Two uprights form a gate that holds the root of a floating 20 m arm. Design one upright; four are needed a year.

Heights are from its foot.
- The foot stands on a 30 mm wide floor rail. An M8 screw comes up through the rail on the upright's axis.
- Four crossbars, 30 x 30 mm, butt against its inner face, centred at 240, 443, 495 and 593 mm. Each has an M8 thread, 20 mm deep, in the middle of its end.
- On one of the two uprights, two stick-on clips, 20 mm square, sit on the front face at 158 and 398 mm.
- A plastic cap, 30 x 30 mm, covers the top end. Its ribbed peg, 7 mm long, presses into a 6.8 mm bore on the upright's axis.
- Cords pull forward on the crossbars at 443 and 593 mm, with up to 7 N reaching each upright at each height.
- No screw head may stand out of the outer face, where people carry the frame.
- Indoor use.

The load is slight: 7 N at 593 mm and 7 N at 443 mm make 7.3 N m at the foot. What matters is joining five bars squarely without a jig, so I use stock 30 x 30 mm slotted profile in 6063-T6, sawn to 630 mm. That leaves 22 mm above the top crossbar.

The profile's 6.8 mm core is ready for an M8 tap, 20 mm deep at the foot. At the top it stays plain for the cap's peg. Each crossbar gets a 9 mm clearance hole through the post. A 13 mm screw head can't pass the 8.2 mm slot, so each hole is counterbored 13.5 mm from the outer face, 9 mm deep to the slot floor. The head then bears on the core, and its 8 mm height stays 1 mm below the surface. An M8 x 35 screw crosses the remaining 21 mm and takes 14 mm of thread in the crossbar. The counterbores' rims are chamfered for hands.

The part in build123d (millimetres):

```python
"""Post."""

from build123d import *

BAR = 30  # 30 x 30 slotted profile, slot 8, core for M8
SLOT_W, SLOT_LIP, SLOT_ROOM, SLOT_DEPTH, CORE_D, CORE_TAP = 8.2, 2.2, 16.4, 9, 6.8, 20
HEAD_BORE = 13.5  # lets a frame screw's head past the slot's lips, to bear on the core
FRAME_W, RAIL_L, GATE_W, POST_L = 950, 1300, 480, 630
RAIL_PAST = 30  # behind the posts
BAR_HEIGHTS = (240, 443, 495, 593)  # up the posts: tie, lower cord, root clamp, upper cord
POST_X = (GATE_W - BAR) / 2
CROSSBAR_L = GATE_W - 2 * BAR
RAIL_XS = (-POST_X, POST_X, FRAME_W - GATE_W / 2 - BAR / 2)
CLEAR = {3: 3.4, 4: 4.5, 5: 5.5, 6: 6.6, 8: 9}
EDGE_BREAK = 0.3  # on cut edges that a hand meets
HANGING = (Align.CENTER, Align.CENTER, Align.MAX)
SLOT_HALF = [(SLOT_W / 2, 0), (SLOT_W / 2, SLOT_LIP), (SLOT_ROOM / 2, SLOT_LIP), (SLOT_ROOM / 2, 5), (SLOT_ROOM / 2 - SLOT_DEPTH + 5, SLOT_DEPTH)]  # across, depth
END_RAIL_HOLES = [x - RAIL_XS[0] + BAR / 2 for x in RAIL_XS]


def profile():
    with BuildSketch() as sketch:
        RectangleRounded(BAR, BAR, 2)
        with PolarLocations(BAR / 2, 4):
            Polygon(*[(-d, w) for w, d in SLOT_HALF], *[(-d, -w) for w, d in SLOT_HALF[::-1]], align=None, mode=Mode.SUBTRACT)
        Circle(CORE_D / 2, mode=Mode.SUBTRACT)
    return sketch.sketch


def member(length, tapped=(), holes=()):
    """A length of profile along z, its core tapped M8 at the given ends, with counterbored M8 clearance holes from -x."""
    with BuildPart() as part:
        extrude(profile(), amount=length)
        for end in tapped:
            with Locations((0, 0, end)):
                Cylinder(8 / 2, 2 * CORE_TAP, mode=Mode.SUBTRACT)
        for z in holes:
            with Locations(Pos(-BAR / 2, 0, z) * Rot(0, -90, 0)):
                CounterBoreHole(CLEAR[8] / 2, HEAD_BORE / 2, SLOT_DEPTH, depth=BAR)
                Cone(HEAD_BORE / 2 - EDGE_BREAK, HEAD_BORE / 2 + EDGE_BREAK, 2 * EDGE_BREAK, align=HANGING, mode=Mode.SUBTRACT)
    return part.part


MEMBERS = {  # length, tapped ends, cross holes
    "Long rail": (RAIL_L, (0, RAIL_L), (RAIL_PAST,)),
    "End rail": (FRAME_W, (), END_RAIL_HOLES),
    "Post": (POST_L, (0,), BAR_HEIGHTS),
    "Crossbar": (CROSSBAR_L, (0, CROSSBAR_L), ()),
}

result = member(*MEMBERS['Post'])
```
